The main circuit board of a robotic mower stands upright across the machine. It needs a support that is fitted to it on the bench and then lowered into the chassis.

Datum: the middle of the board's rear face; x across, y up, z from there through the board.

- Board: 240 × 108 mm; six holes at x = −114, 0 and 114, y = ±48, for 2.9 mm thread-forming screws 9.5 mm long. Solder joints stand out behind it.
- Chassis: four posts at x = ±134, with their tops at y = −58.1 for z = −60 and at y = −58.6 for z = −14, a step that suits the draft under the feet, for 4.2 mm screws driven from above.
- Behind the board, the round flange of another unit comes as near as z = −51 in the middle, at y = −45.
- The board carries up to 18 A, so the support must not feed a fire.
- Knocks when the mower hits a tree; dry space.
- 4,000 a year.

A tall board on low posts wants to rock forward and back at every knock, so depth and wide feet matter more than thickness. The currents call for a flame-retardant grade, here ABS, which also moulds flat.

- A 246 × 116 mm plate, 2.5 mm thick, has a rim behind it to z = −27, and ribs 2 to 3 mm lower. That makes a stiff shallow tray and stays 24 mm clear of the flange.
- Six posts hold the board 9 mm off the plate, room for its solder joints and screw points.
- The feet sit at the outer ends, beside the flange, and run back to z = −67. Their screws stand 46 mm apart, which resists the rocking, and a gusset ties each foot to the tray.
- The screw holes are slots open at the feet's ends. The mould forms them in its own opening direction, so no slide is needed, and they take up tolerance between the front and rear posts. Across the 268 mm from left to right only their width does, and two mouldings of that length can differ by 1 mm. Slots 4.5 mm wide would leave about 0.3 mm either way, so these are 5.2 mm wide, which leaves 1 mm; the 8 mm screw heads still bear on both sides.

The model, in FreeCAD:

```python
"""Board carrier. x across, y up, z toward the board, whose underside lies at z = 0.

MAIN_BOARD_AT, CARRIER_FOOT_Z, CARRIER_FOOT_END and CARRIER_SCREWS_Y are in the machine's axes instead: y to the rear, z up from the ground."""

import math
import FreeCAD as App
import Part
from FreeCAD import Vector

SIDES = (-1, 1)
WALL = 3.0  # thickness of the feet
DRAFT, POST_DRAFT = 0.6, 1.0  # degrees, on hidden walls and ribs, and on bosses
SLOPE, POST_SLOPE = math.tan(math.radians(DRAFT)), math.tan(math.radians(POST_DRAFT))
PILOT = {2.2: 1.7, 2.9: 2.3, 3.5: 2.8, 4.2: 3.3, 4.8: 3.8}
BOSS = {2.2: 4.6, 2.9: 6.0, 3.5: 7.2, 4.2: 8.4, 4.8: 9.6}
MAIN_BOARD, MAIN_BOARD_AT = (240, 108), (0, -50, 227)
MAIN_HOLES = [(x, y) for x in (-114, 0, 114) for y in (-48, 48)]
CARRIER_PLATE, CARRIER_DEPTH, CARRIER_FOOT_X = -9, -27, 134
CARRIER_FOOT_Z, CARRIER_FOOT_END, CARRIER_SCREWS_Y = 169, -117, (-110, -64)


def inset(outline, by):
    """The corners of an anticlockwise outline, moved inward."""
    points, out = [Vector(*p) for p in outline], []
    for k, p in enumerate(points):
        n1, n2 = (Vector(0, 0, 1).cross(e).normalize() for e in (p - points[k - 1], points[(k + 1) % len(points)] - p))
        out.append(p + (n1 + n2) * (by / (1 + n1.dot(n2))))
    return out


def polygon_face(corners):
    return Part.Face(Part.makePolygon(list(corners) + [corners[0]]))


def drafted(outline, radius, tip, root, by=0.0):
    """A rectangular prism with round corners that has the outline, moved inward by `by`, at the height `tip`, and widens toward `root`."""
    rims, faces, count = [], [], len(outline)
    for z, d in ((tip, by), (root, by - SLOPE * abs(root - tip))):
        points, corners = [p + Vector(0, 0, z) for p in inset(outline, d)], []
        r = radius - d if radius else 0
        for k, p in enumerate(points):
            u, v = (p - points[k - 1]).normalize(), (points[(k + 1) % count] - p).normalize()
            # start, middle and end of the corner's arc, and its centre
            corners.append((p - u * r, p + (v - u) * (r * (1 - math.sqrt(0.5))), p + v * r, p + (v - u) * r))
        rims.append(corners)
    for k in range(count):
        (a0, _, b0, centre), (a1, _, b1, _) = rims[0][k], rims[1][k]
        c0, c1 = rims[0][(k + 1) % count][0], rims[1][(k + 1) % count][0]
        if radius:
            faces.append(Part.LineSegment(a0, a1).toShape().revolve(centre, Vector(0, 0, 1), 90))
        faces.append(polygon_face([b0, c0, c1, b1]))
    for corners in rims:
        edges = []
        for k, (a, middle, b, _) in enumerate(corners):
            if radius:
                edges.append(Part.Arc(a, middle, b).toShape())
            edges.append(Part.LineSegment(b, corners[(k + 1) % count][0]).toShape())
        faces.append(Part.Face(Part.Wire(edges)))
    return Part.Solid(Part.Shell(faces))


def rect(w, l, x=0.0, y=0.0):
    return [(x + w / 2, y - l / 2), (x + w / 2, y + l / 2), (x - w / 2, y + l / 2), (x - w / 2, y - l / 2)]


def post(x, y, d, tip, root, slope=POST_SLOPE):
    """A round post, d across at the height `tip`, that widens toward `root`."""
    length = abs(root - tip)
    return Part.makeCone(d / 2, d / 2 + slope * length, length, Vector(x, y, tip), Vector(0, 0, math.copysign(1, root - tip)))


def pilot(x, y, screw, mouth, end):
    """The cored hole for a thread-forming screw."""
    return post(x, y, PILOT[screw] + 0.15 - 0.024 * abs(end - mouth), end, mouth, 0.012)


def rib(a, b, t, tip, root):
    """An upright rib from a to b, t thick at the height `tip`."""
    a, b = Vector(*a), Vector(*b)
    side = Vector(0, 0, 1).cross(b - a).normalize() * (t / 2)
    return drafted([a - side, b - side, b + side, a + side], 0, tip, root)


def bar(a, b):
    """A solid with flat faces between two polygons."""
    sides = [[a[k - 1], a[k], b[k], b[k - 1]] for k in range(len(a))]
    return Part.Solid(Part.Shell([polygon_face(corners) for corners in (a, b, *sides)]))


w, l = MAIN_BOARD[0] + 6, 2 * (MAIN_BOARD_AT[2] - CARRIER_FOOT_Z)
back = CARRIER_PLATE - 2.5
end, near, far = (y - MAIN_BOARD_AT[1] for y in (CARRIER_FOOT_END, *CARRIER_SCREWS_Y))
gusset = [(1 - l / 2, end + 1), (6 - l / 2, end + 1), (14, CARRIER_DEPTH + 1), (1 - l / 2, CARRIER_DEPTH + 1)]

carrier = drafted(rect(w, l), 4, CARRIER_DEPTH, CARRIER_PLATE, 0.3)
cells = drafted(rect(w, l), 4, back, CARRIER_DEPTH - 1, 2.6)
for x in (-90, -30, 30, 90):
    cells = cells.cut(rib((x, -l), (x, l), 1.6, CARRIER_DEPTH + 2, back + 1))
cells = cells.cut(rib((-w, 0), (w, 0), 1.6, CARRIER_DEPTH + 3, back + 2))
carrier = carrier.cut(cells)

for s in SIDES:  # feet, each with a gusset and a slot at either end
    carrier = carrier.fuse(drafted(rect(22, WALL, s * (CARRIER_FOOT_X - 2.5), WALL / 2 - l / 2), 0, end, CARRIER_PLATE)).removeSplitter()
    flanks = [[Vector(s * (w / 2 - 1.4) + side * (0.55 + SLOPE * (z - end)), y, z) for y, z in gusset] for side in SIDES]
    carrier = carrier.fuse(bar(*flanks)).removeSplitter()
    # The slots are 1 mm wider than the screws, as the left and right posts may stand 1 mm nearer or farther apart
    for tip, root in ((near + 2.3, end - 1), (far - 2.3, CARRIER_PLATE + 1)):
        carrier = carrier.cut(drafted(rect(5.2, 8, s * CARRIER_FOOT_X, -l / 2), 0, tip, root))

carrier = carrier.multiFuse([post(x, y, BOSS[2.9], 0, CARRIER_PLATE - 1) for x, y in MAIN_HOLES]).removeSplitter()
for x, y in MAIN_HOLES:
    carrier = carrier.cut(pilot(x, y, 2.9, 0, CARRIER_PLATE - 0.7))

result = carrier.removeSplitter()
Part.show(result)
```
